- Top of a welded pedestal that carries a 285 kg robot arm. Positions are from the pedestal's vertical axis, in mm.
- Below: a square tube, 330 outside, 8 wall, welded to this part.
- Above: the arm's cast foot, 343 square, held by four M16 screws at (±150, ±150).
- The foot has three milled edge pads: two face +y at y = 168, centred on x = ±110; one faces −x at x = −168, centred on y = 110. When the arm is taken off and refitted, these must bring it back to the same place.
- Tilting moment up to 3,500 N·m; turning torque up to 5,500 N·m, when the arm overruns into its end stop.
- The foot needs a flat seat, although welding will distort the pedestal.
- Oily press shop, painted steelwork. 600 a year.

The tilting moment pulls on two screws at a time: 3,500 / 0.3 / 2 = 5.8 kN each. Plate of 25 mm S235 takes that in threads cut straight into it, and 24 mm of M16 thread is left after milling.

The turning torque asks for more. Friction under the foot must hold it, with the screws 212 mm from the axis, so at a friction of 0.12 each must clamp with 5,500 / 0.212 / 4 / 0.12 = 54 kN. An M16 of class 8.8, fully tightened, gives about 80 kN. Over the 20 mm that the screws reach into the plate, that shears its thread at about 90 MPa, where S235 yields at about 130.

The blank is laser-cut, 420 x 400 mm with 15 mm corners, and has a 60 mm hole in the middle. It overhangs the tube by 45 and 35 mm. That overhang carries the three locating pins, clear of the tube's wall. Their 12 mm reamed holes are centred at y = 174 and x = −174, so each pin's flank stands at 168, where the foot's pads touch.

Everything that must be true is cut after welding. A bed 347 mm square is milled 1 mm deep, 2 mm larger than the foot on each side, and the pin holes follow from the same side. The threads are drilled and tapped before welding: they reach 158 mm from the axis, 1 mm over the tube's wall, and a tap run through afterwards would cut into it. They need not be so true, as the foot's 18 mm holes leave 1 mm all round the screws.

CAD program (CadQuery, mm):

```python
"""Pedestal top."""

import cadquery as cq


def grid(us, vs):
    return [(u, v) for u in us for v in vs]


FOOT = 343
FOOT_SPOTS = grid((-150, 150), (-150, 150))
PEDESTAL_TOP = (420, 400, 25)
PEDESTAL_FACE = 24  # the foot's bed is milled flat after welding
DATUM, DATUM_AT, DATUM_PIN = 168, 110, (12, 40)
PEDESTAL_PINS = [*grid((-DATUM_AT, DATUM_AT), (DATUM + DATUM_PIN[0] / 2,)), (-DATUM - DATUM_PIN[0] / 2, DATUM_AT)]

bed = (
    cq.Workplane("XY", origin=(0, 0, PEDESTAL_FACE))
    .rect(FOOT + 4, FOOT + 4)
    .extrude(PEDESTAL_TOP[2] - PEDESTAL_FACE)
    .edges("|Z")
    .fillet(22)
)

result = (
    cq.Workplane("XY")
    .box(*PEDESTAL_TOP, centered=(True, True, False))
    .edges("|Z")
    .fillet(15)
    .cut(bed)
    .faces(">Z")
    .workplane(origin=(0, 0, PEDESTAL_TOP[2]))
    .hole(60)
    .pushPoints(FOOT_SPOTS)
    .hole(16)
    .pushPoints(PEDESTAL_PINS)
    .hole(DATUM_PIN[0])
)
```
